Shirts are pulled over this board and printed on it, on a hand screen printing press.

- It takes artwork 350 mm wide and 400 mm long, and garments from 500 mm wide laid flat. They go on from the outer end.
- It sits on a steel seat 1.9 mm thick and 126 mm wide, from 30 to 300 mm from the board's inner edge. The seat has 4.5 mm holes at 45, 165 and 285 mm, 54 mm either side of the centre line, for 4.2 x 13 screws from below.
- Nothing may break the printing face.
- A squeegee presses with 150 N along the centre line. At the end of the printing area, 448 mm out, the board may dip 1 mm below its seat.
- Wet ink, and wiping with solvent.
- 600 mm long at most. 1,000 a year.

A flat face that wipes clean and takes tapping screws points to melamine-faced MDF, cut on a router. The thickness follows from the overhang beyond the seat, 148 mm to the end of the printing area. With a stiffness of about 3 GPa and the full width sharing the load, a 15 mm board dips 0.4 mm there, which leaves room for the narrower seat; a 10 mm board would dip 1.4 mm.

At 450 mm wide it enters a 500 mm shirt and leaves 50 mm on each side of the artwork. Apart from its corners, the full width runs for about 448 mm. Beyond that the board narrows to a tongue, 84 mm wide at the tip and 540 mm from the inner edge, which goes into the shirt first. The wide corners have 48 mm radii and the top edge is rounded by 1 mm, so cloth slides over. The router cuts through the melamine there and leaves the rounding and the sides as bare MDF, which soaks up ink and solvent and can swell. So the rounding and all the sides get two coats of two-part polyurethane lacquer, the first rubbed smooth before the second goes on. The lacquer cures fully before ink or solvent touches the board.

Pilot holes go 12 mm deep from below and leave 3 mm under the face.

CAD program (CadQuery, mm):

```python
"""Platen."""

import cadquery as cq

PLATEN_W, PLATEN_L, PLATEN_T, PLATEN_X, STOP_X = 450, 540, 15, 538, 513
SHOULDER_X, NECK_X, NECK_W, TIP_W, PLATEN_R, NECK_R, TIP_R = 448, 468, 104, 84, 48, 62, 12
SLEEVE_L = 320
SLEEVE_X = STOP_X + 5
SEAT_L = 270
SEAT_SCREWS = [(x, y) for x in (-120, 0, 120) for y in (-54, 54)]
SEAT_X = SLEEVE_X + SLEEVE_L - SEAT_L / 2
PILOT_D, PILOT_DEPTH, PLATEN_EDGE = 3, 12, 1

half = [(0, PLATEN_W / 2), (SHOULDER_X, PLATEN_W / 2), (NECK_X, NECK_W / 2), (PLATEN_L, TIP_W / 2)]

platen = (
    cq.Workplane("XY")
    .polyline(half + [(x, -y) for x, y in reversed(half)])
    .close()
    .extrude(PLATEN_T)
)
platen = platen.edges("|Z").filter(lambda e: abs(e.Center().x - NECK_X) < 0.01).fillet(NECK_R)
platen = platen.edges("|Z and >X").fillet(TIP_R)
platen = platen.edges("|Z and (<Y or >Y)").fillet(PLATEN_R)
platen = platen.faces(">Z").edges().fillet(PLATEN_EDGE)  # cuts through the melamine; lacquer the rounding and the sides

pilots = (
    cq.Workplane("XY")
    .pushPoints([(SEAT_X - PLATEN_X + x, y) for x, y in SEAT_SCREWS])
    .circle(PILOT_D / 2)
    .extrude(PILOT_DEPTH)
)

result = platen.cut(pilots)
```
